Between the curved hood of a slide stainer and its right side panel runs an open step with screw heads in it, which a trim must cover from the foot of the front, over the arch and back along the top. With x from the machine's middle, y from the front and z from the bench, the hood ends at x = 538 and its outside follows y = 0, a 240 mm radius about y = 240, z = 465, and z = 705; the side panel's face is at x = 578, and its bare edge follows the arch 36 mm inside that outline. The trim spans z = 65 to 705 and y = 0 to 660 and may reach x = 593. Holes for 3.5 mm screws, driven from inside the cabinet, are in the side panel at y/z = 43/345, 69/563, 240/662 and 530/662, and in a post at x = 540, y = 15, z = 93. It bears no load, is wiped with 70% ethanol, and is needed 200 times a year.

A curved cover some 640 mm high and 660 mm deep would need a large steel mould for injection, which 200 a year can't repay. Polyurethane is cast in a cheaper tool instead, then painted to give a surface that can be wiped.

The section is a shell 4 mm thick, open toward the cabinet, so it leaves the tool sideways, cures evenly and has room for the screw heads in the step. Its inner rim starts at x = 540, 2 mm from the hood, and is flush with the hood over the arch. The outer lip lands on the side panel 58 mm in from the outline there, which hides the panel's edge by 22 mm. The trim stands out to x = 588.

No screw shows outside: five 10 mm bosses inside the shell have 2.8 mm holes for the tapping screws. The lowest boss is 45 mm long, because the post lies that far behind the outer skin. The foot and the rear end are closed with 4 mm walls, and a fine ridge runs along the top.

The model, in build123d:

```python
"""Right trim."""

import math
from functools import cache
from build123d import *

T = 2  # sheet of the cabinet and the wet parts
BOTTOM, TOP, DEPTH = 65, 705, 660
HALF, SIDE = 540, 578  # half width between the trims, and over the side panels
ARCH, INSET = 240, 32  # radius of hood and trims; the side panel's folded edges lie so far inside the outline, its bare edge 2 * T further
SPRING = TOP - ARCH  # where the arch begins
TRIM_WALL = 4
TRIM_OUT = 48  # how far a trim stands out from HALF
TRIM_ARCH = (19, 0, 45, 28, 58)
TRIM_LEG = {BOTTOM: (42, 0, 47.5, 8, 38), 135: (38, 0, 47, 11.5, 38), 143: (37.5, 0, 47, 12, 46),
            312: (28, 0, 46, 20.5, 47), 320: (27.5, 0, 46, 21, 56), SPRING: TRIM_ARCH}
TRIM_TOP = {ARCH: TRIM_ARCH, 595: (29, 0, 46, 24, 51), 612: (38, 12, 47, 24, 51), DEPTH: (41, 13, 47, 24, 50)}
X, Y, Z = Vector(1, 0, 0), Vector(0, 1, 0), Vector(0, 0, 1)
DOWN = (Align.CENTER, Align.CENTER, Align.MAX)
BOTH, CUT = (-1, 1), Mode.SUBTRACT


def at(point, out, along=None):
    """A place whose z points along out."""
    return Plane(point, x_dir=along or (Y if abs(out.X) > 0.5 else X), z_dir=out).location


def seats(out, points):
    return [at(p, out) for p in points]


BOSS_R = ARCH - 43
TRIM_BOSSES = [(43, 345), (ARCH - BOSS_R * math.cos(math.pi / 6), SPRING + BOSS_R / 2), (ARCH, SPRING + BOSS_R), (530, SPRING + BOSS_R)]
TRIM_TOE = (15, 93)
TRIM_SCREWS = {s: seats(-s * X, [(s * (SIDE - T), *p) for p in TRIM_BOSSES] + [(s * (HALF - T), *TRIM_TOE)]) for s in BOTH}


def prism(axis, outline, start, end):
    """An outline of (u, v) or (u, v, corner radius), extruded along X, Y or Z."""
    plane = Plane.YZ.offset(start) if axis == X else Plane.XZ.offset(-start) if axis == Y else Plane.XY.offset(start)
    with BuildPart() as body:
        with BuildSketch(plane) as sketch:
            Polygon(*[p[:2] for p in outline], align=None)
            for u, v, radius in (p for p in outline if len(p) == 3):
                fillet(sketch.vertices().sort_by_distance((u, v, 0))[0], radius)
        extrude(amount=end - start, dir=axis)
    return body.part


def rod(d, z0, z1, mode=Mode.ADD):
    with Locations((0, 0, (z0 + z1) / 2)):
        Cylinder(d / 2, abs(z1 - z0), mode=mode)


def holes(d, places, depth=12):
    with Locations(*places):
        Cylinder(d / 2, depth, align=DOWN, mode=CUT)


def trim_section(plane, sizes):
    """Across a trim: x out from its inner rim at HALF, y in from the cabinet's outline."""
    crest, drop, out, shoulder, width = sizes
    w, land = TRIM_WALL, SIDE - HALF
    with BuildSketch(plane) as section:
        with BuildLine():
            rim = Polyline((0, drop + w), (0, drop), (crest, drop), (crest + 2, drop + 2.5))
            side = Polyline((out, shoulder), (TRIM_OUT, (shoulder + width) / 2), (TRIM_OUT - 1, width - 1), (land, width), (land, width - w), (TRIM_OUT - w, width - w - 1), (out - w, shoulder + 1.5))
            RadiusArc(rim @ 1, side @ 0, -1.6 * (rim @ 1 - side @ 0).length)
            RadiusArc(side @ 1, (crest - 2, drop + w), 1.6 * (rim @ 1 - side @ 0).length)
            Line((crest - 2, drop + w), rim @ 0)
        make_face()
    return section.sketch.face()


@cache
def make_right_trim():
    leg = {z: Plane((HALF, 0, z), x_dir=X, z_dir=Z) for z in TRIM_LEG}
    top = {y: Plane((HALF, y, TOP), x_dir=X, z_dir=Y) for y in TRIM_TOP}
    with BuildPart() as trim:
        loft([trim_section(leg[z], sizes) for z, sizes in TRIM_LEG.items()], ruled=True)
        revolve(trim_section(leg[SPRING], TRIM_ARCH), Axis((0, ARCH, SPRING), -X), 90)
        loft([trim_section(top[y], sizes) for y, sizes in TRIM_TOP.items()], ruled=True)
        add(prism(Z, [(HALF, 1), (HALF + 40, 1), (HALF + 45.5, 9), (HALF + 45.5, INSET - 1), (HALF, INSET - 1)], BOTTOM, BOTTOM + TRIM_WALL))
        add(prism(Y, [(HALF, TOP - 15), (HALF + 40, TOP - 15), (HALF + 45, TOP - 25), (HALF + 45, TOP - INSET + 1), (HALF, TOP - INSET + 1)], DEPTH - TRIM_WALL, DEPTH))
        with Locations(at((HALF + 40.5, ARCH + 1, TOP - 22), Vector(2.8, 345, 4), Vector(345, -2.8, 0))):  # the fine ridge along the top
            rod(3, 0, 345)
        with Locations(*seats(X, [(SIDE, *p) for p in TRIM_BOSSES])):
            rod(10, 0, 7.5)
        with Locations(at((HALF, *TRIM_TOE), X)):
            rod(10, 0, 45)
        holes(2.8, TRIM_SCREWS[1], 10)
    return trim.part


result = make_right_trim()
```
